The seat of a gym machine is a plywood board with padding and a stretched cover. This is the padding.

- Datum: the top face of the board. Its outline is 354 mm wide at the rear, 348 mm at the front and 288 mm long, with 59 mm corners.
- A 1 mm cover is pulled tight over the padding and down round the board's edge, so there can be no hollows or sharp edges.
- Users weigh up to 150 kg and sit for several sets at a time, with their thighs moving sideways over the edges.
- It must not slide on the board.
- Four tee nuts sit in the board, 55 mm to each side of its middle and 75 mm in front of and behind it. Their flanges, 22 mm across, stand 1.5 mm above its top face.
- It stays dry under the cover.
- 150 a year.

Comfort here is a matter of spreading 1,500 N and softening the edges where the thighs move. I use moulded foam of 60 kg/m³, 48 mm thick.

Its flat underside matches the board's outline exactly and is glued to it, so the cover runs over the joint without a step. Over the tee nuts' flanges the foam gives by 1.5 mm of its 48, so it needs no pockets for them. The sides rise straight for 13 mm and then turn into a 35 mm radius all round. That large radius keeps the edge from pressing into the thigh and lets the cover stretch without creasing.

The flat top left inside it is about 281 × 218 mm, so the heaviest user presses with about 25 kPa. Whether the foam is firm enough at that pressure has to be tried by sitting on it.

Every face can be drawn upward out of the mould, so the tool is a plain open cavity with a lid.

The model, in CadQuery:

```python
"""Seat foam. z = 0 is the board's underside, 15 mm below its top face; +y is the front."""

import cadquery as cq

SEAT_PAD = (356, 350, 290, 64, 60, 36)
VINYL = 1
BOARD_T = 15

start, end, length, height, corner, edge = SEAT_PAD
x_start = start / 2 - VINYL
x_end = end / 2 - VINYL
y = length / 2 - VINYL

result = (
    cq.Workplane("XY", origin=(0, 0, BOARD_T))
    .polyline([(x_start, -y), (x_end, y), (-x_end, y), (-x_start, -y)])
    .close()
    .extrude(height - VINYL - BOARD_T)
    .edges("|Z")
    .fillet(corner - VINYL)
    .faces(">Z")
    .edges()
    .fillet(edge - VINYL)
)
```
